Two drone battery packs, each 67 mm wide, 195 mm long, 77 mm high and 2 kg, ride side by side on top of a moulded plastic tank and are changed every few minutes. From the aircraft's centre, the packs sit 36.5 mm to each side and 3 mm to the rear, with a 2 mm soft pad on each end and a 1 mm rubber mat underneath, glued to the tray. The tank has M4 threads in flush brass heads 79 mm to each side, 84 mm ahead and 90 mm behind, each up to 1 mm out of place; between them its top lies 2 mm lower, and it rises beyond 89 mm to the sides and 110 mm ahead. Design the tray between them for 20 mm hook-and-loop straps, 3 g landings and pesticide mist, 1,000 a year.

At 1,000 a year a laser-cut sheet with two bends needs no tool, so I use 2 mm 5052-H32, which bends without cracking and is anodised afterwards.

The plate is 174 mm wide and 203 mm long, inside the tank's rising edges. Both ends turn up 12 mm above the floor. Between the lips there are 199 mm, which is the pack with its two pads, so a hard landing can't slide it forward or back. To change a pack, you lift it 11 mm off its mat and draw it out over the lip.

The straps pass down through 26 x 4 mm slots outside the packs and 8 x 26 mm openings between them. They are 1.2 mm thick and cross under the plate, in the 2 mm between it and the tank's top. Four rows of slots give a choice of position.

The screw holes are 7 mm for M4, which allows 1.5 mm each way for the tank's scatter. Wide washers cover them. Sixteen slanted slots under the packs take out about 34 g. The rubber mats keep the packs off the slots' edges, which could cut into the cells.

The model, in FreeCAD:

```python
"""Battery plate."""

import FreeCAD as App
import Part
from FreeCAD import Vector

SHEET_T = 2
TANK_CLEAR = 7
PLATE_HALF, PLATE_SCREWS, PLATE_SLOTS = 87, [(s * 79, y) for s in (1, -1) for y in (-84, 90)], (-57, -17, 23, 63)
LIP_H, PAD_T = 12, 2  # the plate's ends are bent up against the pads of the packs
PACK_SIZE = (67, 195, 77)
PACK_X = 36.5
PACK_Y = 3
STRAP_W = 20
Z = Vector(0, 0, 1)
BOTH = (1, -1)


def slot(length, width, x, y, angle):
    """A slot through the sheet, centred on x and y."""
    r = width / 2
    a = length / 2 - r
    wire = Part.Wire([
        Part.LineSegment(Vector(-a, -r, 0), Vector(a, -r, 0)).toShape(),
        Part.Arc(Vector(a, -r, 0), Vector(a + r, 0, 0), Vector(a, r, 0)).toShape(),
        Part.LineSegment(Vector(a, r, 0), Vector(-a, r, 0)).toShape(),
        Part.Arc(Vector(-a, r, 0), Vector(-a - r, 0, 0), Vector(-a, -r, 0)).toShape(),
    ])
    solid = Part.Face(wire).extrude(Z * SHEET_T)
    solid.Placement = App.Placement(Vector(x, y, 0), App.Rotation(Z, angle))
    return solid


def rounded_box(width, length, r, x, y):
    """A rectangular opening through the sheet with rounded corners, centred on x and y."""
    box = Part.makeBox(width, length, SHEET_T, Vector(x - width / 2, y - length / 2, 0))
    return box.makeFillet(r, [e for e in box.Edges if e.BoundBox.ZLength > SHEET_T / 2])


PLATE_ENDS = [PACK_Y + s * (PACK_SIZE[1] / 2 + PAD_T + SHEET_T) for s in (-1, 1)]
PLATE_TOP = SHEET_T + LIP_H
PLATE_PATH = [
    (PLATE_ENDS[0], PLATE_TOP), (PLATE_ENDS[0], 0), (PLATE_ENDS[1], 0), (PLATE_ENDS[1], PLATE_TOP),
    (PLATE_ENDS[1] - SHEET_T, PLATE_TOP), (PLATE_ENDS[1] - SHEET_T, SHEET_T),
    (PLATE_ENDS[0] + SHEET_T, SHEET_T), (PLATE_ENDS[0] + SHEET_T, PLATE_TOP),
]


def plate_openings():
    edge = PACK_X + PACK_SIZE[0] / 2 + 2
    openings = [slot(STRAP_W + 6, 4, s * edge, y, 90) for s in BOTH for y in PLATE_SLOTS]
    openings += [rounded_box(8, STRAP_W + 6, 2, 0, y) for y in PLATE_SLOTS]
    for s in BOTH:
        openings += [slot(52, 8, s * PACK_X, PACK_Y + 21 * (k - 3.5), s * 25) for k in range(8)]
    openings += [Part.makeCylinder(TANK_CLEAR / 2, SHEET_T, Vector(x, y, 0)) for x, y in PLATE_SCREWS]
    return openings


points = [Vector(-PLATE_HALF, y, z) for y, z in PLATE_PATH]
profile = Part.Face(Part.makePolygon(points + points[:1]))
plate = profile.extrude(Vector(2 * PLATE_HALF, 0, 0))

# bends, inside and outside
for height, radius in ((SHEET_T, SHEET_T), (0, 2 * SHEET_T)):
    bends = [e for e in plate.Edges
             if abs(e.Length - 2 * PLATE_HALF) < 0.01 and abs(e.CenterOfMass.z - height) < 0.01]
    plate = plate.makeFillet(radius, bends)

# upper corners of the bent ends
corners = [e for e in plate.Edges
           if abs(e.Length - SHEET_T) < 0.01 and abs(e.CenterOfMass.z - PLATE_TOP) < 0.01]
plate = plate.makeFillet(4, corners)

result = plate.cut(plate_openings())
Part.show(result)
```
